- Needed: 200 a year, to hang a flat X-ray detector from its lift column.
- Datum: beam axis; x sideways, y toward the column; heights from the column's lower end.
- Column: 20 mm thick, centred on y = 279, with M8 threads in its end at x = −18, 10, 120 and 185. A slot from x = 22 to 108 parts this end into two feet, 50 and 104 mm wide.
- Detector: hangs below, four M8 threads on a 230 mm square. Its connector block, x = ±70 and y = −80 to −40, rises past the plate.
- A sprung front cover hangs from four points, 388 × 260 mm apart. About 25 kg hangs in all.
- On top, M5 threads take the upper cover's four posts, 320 × 260 mm apart, a cable tie mount at x = 105, y = 205 and an earth stud at x = −25, y = 185. Two M4 threads at x = −150, y = −14 and 54 take a proximity sensor.
- At the top of the lift a fixed plate at y = 325 to 345 must land on the part.
- Room: x and y = ±241 round the detector; a housing from x = −53 to 265, back to y = 389. Its front wall, y = 156 to 159, is open for the part from x = −49 to 212.
- The image must not shake.

The detector hangs 279 mm in front of its support, so stiffness matters more than strength. I take 15 mm 6061 plate, laser-cut and tapped in a jig. Where it leaves the column it is 304 mm wide, but the column's feet hold only 50 + 104 = 154 mm of that. 25 kg bends it about 0.3 mm if the whole width works, and 0.6 mm if only the held part does. The stress over the held part is about 12 MPa.

The column's end is only 20 mm thick, so the four M8 screws work on a 10 mm lever: 68 N m / 0.01 m / 4 = 1.7 kN each. That is well within their preload.

In front the plate widens to 412 mm, which leaves 12 mm of edge beside the front cover's outer hanging points. A 156 × 56 mm window passes the connectors with 8 mm to spare. The rear runs on behind the column to y = 384, inside the housing, and gives the fixed plate a face to land on.

CAD program (build123d, mm):

```python
"""Detector plate. z = 0 is the isocentre, on the beam axis 430 mm below the column's lower end."""

import math
from functools import cache
from typing import NamedTuple
from build123d import *

X, Y, Z = Vector(1, 0, 0), Vector(0, 1, 0), Vector(0, 0, 1)
ISO_Z = 1067
FLOOR = Location()  # on the floor, under the isocentre
CENTRE = Pos(0, 0, ISO_Z)  # the isocentre, seen from the floor; this part's origin
WALL = 3
FACE_STROKE = 25
PROXIMITY_CASE = (56, 44, 20)
COLLIMATOR = ((-105, 105), (-75, 75), (-655, -435))
DETECTOR_Z = (391, 493)
FACE_Z = 235
HOUSING_X = (-56, 268)
HOUSING_Y = (156, 392)
COLUMN = ((-28, 212), (269, 289), (430, 914))
DECK_T = 15


class Screws(NamedTuple):
    """A set of like fasteners. Each place is on the face under the head, with z pointing out; grip is what they pass before their thread."""
    name: str
    kind: str
    d: float
    length: float
    grip: float
    places: list
    frame: Location = FLOOR
    height: float = 0
    socket: float = 0
    stroke: float = 0


CLEARANCE = {3: 3.4, 4: 4.5, 5: 5.5, 6: 6.6, 8: 9, 10: 11, 12: 13.5, 16: 18.5, 20: 22}
PITCH = {3: 0.5, 4: 0.7, 5: 0.8, 6: 1, 8: 1.25, 10: 1.5, 12: 1.75, 16: 1.5, 18: 1, 20: 2.5}
CAP_HEAD = {3: (5.5, 2.5), 4: (7, 3), 5: (8.5, 4), 6: (10, 5), 8: (13, 6), 10: (16, 8), 12: (18, 10)}  # head, key
EARTH_SEAT = 5


def at(point, axis, x=None):
    return Plane(origin=point, z_dir=axis, x_dir=x).location


def corners_of(place, length, width):
    return [place * Pos(i * length / 2, j * width / 2) for i in (-1, 1) for j in (-1, 1)]


def middle(span):
    return (span[0] + span[1]) / 2


def standoffs(name, height, places, frame=FLOOR, grip=0, d=5, socket=4):
    """d is the thread of the stud, socket that in the top."""
    return Screws(name, "standoff", d, 2 * d, grip, places, frame, height, min(d, socket))


def feeler_lengths(stroke):
    """Of a plunger switch's case, of its spring as fitted, and over all."""
    return 16 + 1.8 * stroke, 2.2 * stroke, 20 + 4 * stroke


def mounts(name, places, frame=FLOOR):
    """Screw-in saddles for cable ties; the cable runs along each place's x."""
    return Screws(name, "mount", 5, 6, 0, places, frame)


def earth(name, place, frame=FLOOR):
    """A stud that holds only an earth wire's ring; the wire leaves along the place's x."""
    return Screws(f"{name} earth stud", "earth", 5, 8, 0, [place], frame, EARTH_SEAT)


PROXIMITY_AT = {"Tube": at((-45, COLLIMATOR[1][1], -490), Y, X), "Detector": at((-150, 20, COLUMN[2][0]), Z, Y)}
PROXIMITY_HOLES = Screws("", "ISO4762", 4, 12, 4, [Pos(s * (PROXIMITY_CASE[0] / 2 + 6), 0, 4) for s in (-1, 1)], CENTRE)
TUBE_UNIT_SCREWS, DETECTOR_UNIT_SCREWS = (PROXIMITY_HOLES._replace(name=f"{name} proximity screw", places=[place * p for p in PROXIMITY_HOLES.places]) for name, place in PROXIMITY_AT.items())
DECK_Z = COLUMN[2][0] - DECK_T
COLUMN_SCREWS_X = (-18, 10, 120, 185)
DECK_SCREWS = Screws("Detector plate screw", "ISO4762", 8, 30, DECK_T, [at((x, middle(COLUMN[1]), DECK_Z), -Z) for x in COLUMN_SCREWS_X], CENTRE)
DETECTOR_SCREWS = Screws("Detector screw", "ISO4762", 8, 30, DECK_T, corners_of(Pos(0, 0, COLUMN[2][0]), 230, 230), CENTRE)
FACE_POSTS = standoffs("Face standoff", DECK_Z - FACE_Z - WALL - feeler_lengths(FACE_STROKE)[2], corners_of(at((0, 0, DECK_Z), -Z, X), 388, 260), CENTRE, socket=5)
SHELL_POSTS = standoffs("Detector shell standoff", DETECTOR_Z[1] - WALL - COLUMN[2][0], corners_of(Pos(0, 0, COLUMN[2][0]), 320, 260), CENTRE)
DECK_MOUNT = mounts("Detector tie mount", [at((105, 205, COLUMN[2][0]), Z, (1, 0.4, 0))], CENTRE)
DECK_EARTH = earth("Detector", at((-25, 185, COLUMN[2][0]), Z, X), CENTRE)
CUT = Mode.SUBTRACT


def outline(corners):
    """A face inside corners (u, v) or (u, v, radius)."""
    points, ends, edges = [Vector(*c[:2]) for c in corners], [], []
    for k, corner in enumerate(corners):
        here, radius = points[k], corner[2] if len(corner) > 2 else 0
        back, on = (points[k - 1] - here).normalized(), (points[(k + 1) % len(points)] - here).normalized()
        half = math.radians(back.get_angle(on)) / 2
        ends.append((here + back * (radius / math.tan(half)), here + on * (radius / math.tan(half))))
        if radius:
            edges.append(Edge.make_three_point_arc(ends[k][0], here + (back + on).normalized() * (radius / math.sin(half) - radius), ends[k][1]))
    edges += [Edge.make_line(ends[k - 1][1], ends[k][0]) for k in range(len(ends)) if (ends[k - 1][1] - ends[k][0]).length > 1e-6]
    face = Face(Wire.combine(edges, tol=1e-5)[0])
    return face if face.normal_at().Z > 0 else -face


def panel(u, v, radius=0):
    return outline([(u[0], v[0], radius), (u[1], v[0], radius), (u[1], v[1], radius), (u[0], v[1], radius)])


def slab(plane, face, depth, mode=Mode.ADD, taper=0):
    extrude(plane * face, amount=depth, taper=taper, mode=mode)


@cache
def spun(*profile):
    """A solid of revolution about z through points (radius, z)."""
    with BuildPart() as part:
        revolve(Plane.XZ * outline(profile), Axis.Z)
    return part.part


def clearance(*sets, counterbore=0):
    for s in sets:
        r, head = CLEARANCE[s.d] / 2, 1.12 * s.d
        if s.kind == "ISO10642":
            mouth = ((0, counterbore), (head + counterbore, counterbore), (r, r - head))
        elif counterbore:
            mouth = ((0, counterbore), (CAP_HEAD[s.d][0] / 2 + 0.5, counterbore), (CAP_HEAD[s.d][0] / 2 + 0.5, 0), (r, 0))
        else:
            mouth = ((0, 0.5), (r, 0.5))
        with Locations(*s.places):
            add(spun(*mouth, (r, -s.grip - 0.5), (0, -s.grip - 0.5)), mode=CUT)


def thread_depth(s):
    return math.ceil(s.length - s.grip + 2 * PITCH[s.d])


def tapped(*sets, through=0):
    """Tapped holes, through a wall of the given thickness, or blind with the tap drill running on."""
    for s in sets:
        r, core, depth = s.d / 2, (s.d - PITCH[s.d]) / 2, through or thread_depth(s)
        pilot = depth + math.ceil(2 * PITCH[s.d])
        floor = ((0, -depth),) if through else ((core, -depth), (core, -pilot), (0, -pilot - 0.6 * core))
        with Locations(*[p * Pos(0, 0, -s.grip) for p in s.places]):
            add(spun((0, 0.3), (r, 0.3), (r, -depth), *floor), mode=CUT)


(x0, x1), back = HOUSING_X, HOUSING_Y[1] - 8
with BuildPart() as part:
    plan = [(-206, -180, 30), (206, -180, 30), (206, 175, 10), (x1 - 10, 175, 35), (x1 - 10, back, 40), (x0 + 10, back, 40), (x0 + 10, 148, 10), (-206, 148, 15)]
    slab(Plane.XY.offset(DECK_Z), outline(plan), DECK_T)
    slab(Plane.XY.offset(DECK_Z), panel((-78, 78), (-88, -32), 8), DECK_T, CUT)
    clearance(DECK_SCREWS, DETECTOR_SCREWS)
    tapped(SHELL_POSTS, FACE_POSTS, DETECTOR_UNIT_SCREWS, DECK_MOUNT, DECK_EARTH, through=DECK_T)

result = part.part
```
